The moving part of a forklift mast has two channel uprights, 2,150 mm long, joined at top and bottom. Heavy rails are welded to them afterwards, and the heat tries to bow them sideways; this piece keeps them apart about halfway up. It fits between the tips of their front flanges, which are 410 mm apart and 15 mm thick. In service it sees less than 1 kN of side force. Taking the flanges' front face as zero, a fixed inductive switch with a 4 mm range passes 2 mm in front of it and must not respond to this piece. The carriage passes 28 mm behind that zero, but its rollers run on the backs of these flanges, starting 3.5 mm from the tips. 200 are made a year.

The tie is a plain strip of S355, 410 x 80 mm and 8 mm thick, laser-cut and welded in before the rails so that it already holds when they pull.

Thickness is settled by the switch. Set flush with the backs of the 15 mm flanges, an 8 mm plate has its front 7 mm behind their front face. That is 9 mm from the switch, more than twice its range. A 15 mm plate filling the flange would be 2 mm away and trip it. The carriage keeps 13 mm of air behind. Its rollers pass so close to the strip's ends that these are welded from the front only, with a 5 mm fillet in the 7 mm step; a bead on the back would reach into the rollers' track.

Strength is ample: as a pin-ended strut the strip buckles at about 42 kN, against less than 1 kN in service. The 80 mm height gives each end a good length of weld. The outlines of both faces are broken by 0.5 mm, because hands reach them; the four short corner edges meet the flanges and stay as cut.

The part in FreeCAD (millimetres):

```python
"""Middle tie. x runs across the mast, and y is the height above the floor with the mast down. z = 0 is the back face, flush with the flanges' backs and 15 behind their front face; z points to the front."""

import FreeCAD as App
import Part
from FreeCAD import Vector

EDGE_BREAK = 0.5  # the chamfer on cut plate that a hand meets
MAST_FLANGE = 55
INNER_X = 260
MIDDLE_TIE_Z, MIDDLE_TIE_T = (1040, 1120), 8  # welded in before the rails, it holds the uprights against their sideways bow; it lies back out of the limit switch's range


def deburred(blank):
    """With the outline of both faces broken."""
    rims = [e for e in blank.Edges if e.BoundBox.ZLength < 0.01]
    return blank.makeChamfer(EDGE_BREAK, rims)


def inner_tie_blank(levels, thickness):
    half_width = INNER_X - MAST_FLANGE
    low, high = levels
    return Part.makeBox(2 * half_width, high - low, thickness, Vector(-half_width, low, 0))


def make_middle_tie():
    return deburred(inner_tie_blank(MIDDLE_TIE_Z, MIDDLE_TIE_T))


result = make_middle_tie()
Part.show(result)
```
